Wheel centre for a 1.6 kg skid-steered robot that drives on sand. Forty a year.

Measured along the axle from the tyre's inner face, outward positive, in mm:
- Motor shaft: 5.4 diameter with two flats 3.7 apart, from -5.5 to 3.5, with a 1.8 hole in its end for a 2 mm thread-forming screw.
- Chassis wall: outer face at -3, with a 13 mm hole round the shaft. A felt ring, 22 outside and 9.6 inside, lies on it from -3 to -1.5 and must be lightly squeezed by the hub.
- Tyre: for a 50 mm rim, 22 wide. It must not creep inward.
- A flat outer cover centres itself in the rim with a spigot of 46.4 diameter, 6 deep.

Torque reaches 0.25 N m at stall, and the wheel carries up to 12 N. Sunlit parts reach 70 °C.

The shaft's flats carry the torque, so I give them nearly all the length there is: the boss starts at -4.7 and, past its lead-in, grips about 7 mm. At 0.25 N m the flats press with some 95 N each, about 13 MPa at the edge, which solid ASA takes. ASA also keeps its shape at 70 °C.

The boss is 11 mm across, so it squeezes the felt by 11 % and clears the chassis hole by 1 mm all round. A 2 mm floor in the boss takes the head of the centre screw. The rim is a 1.6 mm wall with a 46.8 mm bore for the cover's spigot, and a 53 mm flange on the inner side stops the tyre. A 2 mm web and six 1.6 mm spokes join rim and boss; six 8 mm holes lighten the web. It prints on its nose with support under the web, which keeps the shaft's bore upright and true.

The part in build123d (millimetres):

```python
"""Hub. About the motor's shaft, from the tyre's inner face."""

from build123d import *

CUT, KEEP = Mode.SUBTRACT, Mode.INTERSECT
SMALL_CLEAR = 2.5
TYRE_W = 22
OVER_WHEELS = 160
RIM_D, RIM_FLANGE_D = 50, 53
RIM_WALL = 1.6
SPOKES = 6
HUB_D = 11
TUB_W = 110
TUB_WALL = 2.5
TT_T = 18.8
TT_SHAFT = 5.4
TT_FLAT = 3.7
TT_OUT = 9
TT_Y = TUB_W / 2 - TUB_WALL - TT_T
TYRE_IN = OVER_WHEELS / 2 - TYRE_W - TT_Y  # tyre's inner face along the motor's shaft


def block(x, y, z, mode=Mode.ADD):
    """A box between two limits on each axis; a single number is a width about zero."""
    spans = [sorted(v) if isinstance(v, (tuple, list)) else (-v / 2, v / 2) for v in (x, y, z)]
    with Locations(tuple((a + b) / 2 for a, b in spans)):
        Box(*(b - a for a, b in spans), mode=mode)


def rounds(d, z0, z1, at=((0, 0),), mode=Mode.ADD):
    with Locations(*[(x, y, (z0 + z1) / 2) for x, y in at]):
        Cylinder(d / 2, abs(z1 - z0), mode=mode)


def lead_in(d, z, way, at=((0, 0),), size=0.4):
    """A chamfer on the mouth of a hole at z that runs the given way along z."""
    with Locations(*[Pos(x, y, z + way * size / 2) * Rot(0 if way > 0 else 180, 0, 0) for x, y in at]):
        Cone(d / 2 + size, d / 2, size, mode=CUT)


nose, shaft_end = TT_T + 0.8 - TYRE_IN, TT_T + TT_OUT - TYRE_IN
with BuildPart() as hub:
    rounds(RIM_D, 0, TYRE_W)
    rounds(RIM_FLANGE_D, -1, 0)
    chamfer(faces().sort_by(Axis.Z)[-1].edges(), 0.5)
    rounds(RIM_D - 2 * RIM_WALL, 1, TYRE_W, mode=CUT)
    with PolarLocations(0, SPOKES):
        block((0, RIM_D / 2 - 1), RIM_WALL, (0, 12))
    rounds(HUB_D, nose, 12)
    with PolarLocations(17, SPOKES, 180 / SPOKES):
        rounds(8, -1, 1, mode=CUT)
    with BuildSketch(Plane.XY.offset(nose)):  # TT shaft, 5.4 with flats 3.7 apart
        Circle(TT_SHAFT / 2 + 0.1)
        Rectangle(TT_FLAT + 0.2, HUB_D, mode=KEEP)
    extrude(amount=shaft_end - nose, mode=CUT)
    lead_in(TT_SHAFT - 0.8, nose, 1, size=0.9)
    rounds(SMALL_CLEAR, shaft_end, 12, mode=CUT)
    rounds(5.4, shaft_end + 2, 12, mode=CUT)

result = hub.part
```
